Two optical barrels lie side by side in half-round seats in a module's housing, open from below. Please design the piece that closes both seats.

Datum, in mm: x back from the module's stop, y from the middle, z up from its underside. The barrels are Ø2.9 at y ±3.125, z 4.2, with Ø4 flanges from x 4.4 to 5.4. Ahead of the flanges a conductive rubber plate, 12.1 x 4.4 x 0.9, must be squeezed against a face at x 3.7. The housing's opening runs from x 3.0 to 7.2, y ±5.95, z 1.5 to 4.2. The cover supports the piece at z 1.5, and a soft conductive bead presses on its underside from x 5.5 to 6.2.

The piece must conduct, as it is part of the radio screen. 50,000 a year.

The piece is a small block, 11.7 wide, 3.15 long and 2.6 high. It clears the opening by 0.1 at each side and 0.05 in front. Zinc, die cast and nickel plated, conducts and gives both seats in one shot. Everything opens upward from a flat back, so a two-plate die is enough.

A slot from x 3.7 to 5.4 takes the rubber plate and the flanges. Its front wall, 0.65 thick, backs the rubber; its rear wall, 0.8 thick, stops the flanges, which leaves the plate 0.7 of its 0.9 mm. The slot's floor at z 2.15 clears the flanges by 0.05 and presses on the plate's lower rim.

The half-round seats have a radius of 1.5, or 0.05 of play round each barrel. The flat back rests on the cover and reaches x 6.2, so the bead has a full land.

The model, in FreeCAD:

```python
"""Retainer."""

import FreeCAD as App
import Part
from FreeCAD import Vector

PLAY = 0.05
FIT = 0.1
SEAM_Z = 1.5
ROOM_X = 6.2
LC_PITCH = 6.25
AXIS_Z = 4.2
CATCH_X = -5.8
PORT_END_X = CATCH_X + 8.8
PORTS = [LC_PITCH / 2, -LC_PITCH / 2]  # transmit, receive
BARREL_D = 2.9
FLANGE_X = (4.4, 5.4)
RETAINER_Y, SLOT_X, SLOT_Z = 5.85, 3.7, (2.15, 6.3)  # one slot takes the port gasket and both flanges


def block(x, y, z):
    """A block centred on y = 0, with y as its half width."""
    return Part.makeBox(x[1] - x[0], 2 * y, z[1] - z[0], Vector(x[0], -y, z[0]))


def receptacle_seats():
    """Seats for both optical barrels and the slot for their gasket and flanges."""
    barrels = [
        Part.makeCylinder(BARREL_D / 2 + PLAY, ROOM_X + 1, Vector(0, y, AXIS_Z), Vector(1, 0, 0))
        for y in PORTS
    ]
    return block((SLOT_X, FLANGE_X[1]), RETAINER_Y + FIT, SLOT_Z).multiFuse(barrels)


retainer = block((PORT_END_X + PLAY, ROOM_X), RETAINER_Y, (SEAM_Z, AXIS_Z - FIT)).cut(receptacle_seats())

result = retainer.removeSplitter()
Part.show(result)
```
